Where a robot's forearm meets its wrist, the end of a turning drive tube needs two bearings and a grease seal in one holder that can be fitted as a unit. Lengths are from the joint face between the two castings, forward into the wrist.

- Forearm: 70 mm bore, 5 mm deep behind the joint.
- Wrist: 70 mm bore to 5 mm, then 56 mm to 57 mm, then a rough cast hole of 58 mm.
- Rear bearing: 30 × 47 × 9, from -5 to 4 mm.
- Front bearing: 25 × 47 × 12, from 112 to 124 mm, close behind a mitre gear.
- Seal: 30 × 42 × 7, from 102 to 109 mm, put in from the front. Grease lies ahead of it.
- The gear pushes sideways with about 420 N, some 36 mm ahead of the front bearing. Speed is up to 3,375 rpm.
- 600 a year.

Two bearing seats and a seal seat in one line make this a turned part, from hollow bar. C45 expands like the bearings, so their press fits of 0.01 mm hold when the wrist warms up.

A rim of 69.9 mm, 10 mm thick, fills the two 70 mm recesses. It centres the castings on each other and is clamped between them, so it needs no screws. The next 52 mm fit the 56 mm bore with 0.03 mm of play. Beyond that the outside drops to 54 mm to clear the rough hole.

The gear's 420 N becomes about 550 N at the front bearing, as the bearings' centres are 118 mm apart. The 3.5 mm wall round that seat carries it easily. Between the seats the bore is 38 mm, which leaves a shoulder for the rear bearing and one for the seal.

CAD program (build123d, mm):

```python
"""Cartridge."""

from build123d import *

FOREARM = 1025
LEAD = 0.5
NIP = 0.01
BEARINGS = {"6000": (10, 26, 8), "6700": (10, 15, 4), "6800": (10, 19, 5), "6005": (25, 47, 12), "6805": (25, 37, 7), "6906": (30, 47, 9),
            "6810": (50, 65, 7), "6010": (50, 80, 16), "6816": (80, 100, 10)}
TUBE_END = 850
NECK_X = TUBE_END - FOREARM
CARTRIDGE_D, CARTRIDGE_RIM, CARTRIDGE_NOSE = 56, 70, -51
SEALS = {"Cross seal": (14, 22, 4), "Cartridge seal": (30, 42, 7)}
SEAL_SET_BACK = 15
AXES = {"X": (Vector(1, 0, 0), Plane.YZ), "Y": (Vector(0, 1, 0), Plane.XZ), "Z": (Vector(0, 0, 1), Plane.XY)}


def sense(way):
    return -1 if way[0] == "-" else 1


def point(way, at, u=0, v=0):
    """The point at a height along an axis; u and v lie on the two other axes, in the order x, y, z."""
    along, plane = AXES[way[-1]]
    return along * at + plane.x_dir * u + plane.y_dir * v


def spot(way, at, u=0, v=0):
    """The place there whose z looks that way."""
    along, plane = AXES[way[-1]]
    return Plane(point(way, at, u, v), plane.x_dir, along * sense(way)).location


def outline(corners, r=0):
    """A polygon with rounded corners; a third number is that corner's own radius."""
    if sum(a[0] * b[1] - a[1] * b[0] for a, b in zip(corners, [*corners[1:], corners[0]])) < 0:
        corners = corners[::-1]
    with BuildSketch() as sketch:
        Polygon(*[c[:2] for c in corners], align=None)
        for c in corners:
            if radius := c[2] if len(c) > 2 else r:
                fillet(sketch.vertices().sort_by_distance((*c[:2], 0))[0], radius)
    return sketch.sketch


def spun(axis, profile, centre=(0, 0), mode=Mode.ADD, lead=0):
    """Revolves a profile of (diameter, height) or (diameter, height, radius); lead chamfers its square outer corners."""
    corners = [(c[0] / 2, *c[1:]) for c in profile]
    flat = [Vector(*c[:2]) for c in corners]
    winding = sum(a.cross(b).Z for a, b in zip(flat, flat[1:] + flat[:1]))
    broken = []
    for k, c in enumerate(corners):
        back, on = flat[k - 1] - flat[k], flat[(k + 1) % len(flat)] - flat[k]
        if lead and len(c) == 2 and c[0] and abs(back.dot(on)) < 1e-6 and on.cross(back).Z * winding > 0 and min(back.length, on.length) > 2.5 * lead:
            broken += [tuple(flat[k] + way.normalized() * lead)[:2] for way in (back, on)]
        else:
            broken.append(c)
    place = spot(axis, 0, *centre)
    revolve(place * (Plane.XZ * outline(broken)), Axis(place.position, AXES[axis][0]), mode=mode)


rear, nose, seat = -5, CARTRIDGE_NOSE - NECK_X, BEARINGS["6005"][1] - NIP
_, seal, width = SEALS["Cartridge seal"]
floors = nose - BEARINGS["6005"][2], nose - SEAL_SET_BACK - width, rear + BEARINGS["6906"][2]
with BuildPart() as cartridge:
    spun("Z", [(seat, rear), (CARTRIDGE_RIM - 0.1, rear), (CARTRIDGE_RIM - 0.1, 5), (CARTRIDGE_D - 0.03, 5), (CARTRIDGE_D - 0.03, 58), (CARTRIDGE_D - 2, 62), (CARTRIDGE_D - 2, nose),
               (seat, nose), (seat, floors[0]), (seal, floors[0]), (seal, floors[1]), (38, floors[1]), (38, floors[2]), (seat, floors[2])], lead=LEAD)

result = cartridge.part
```
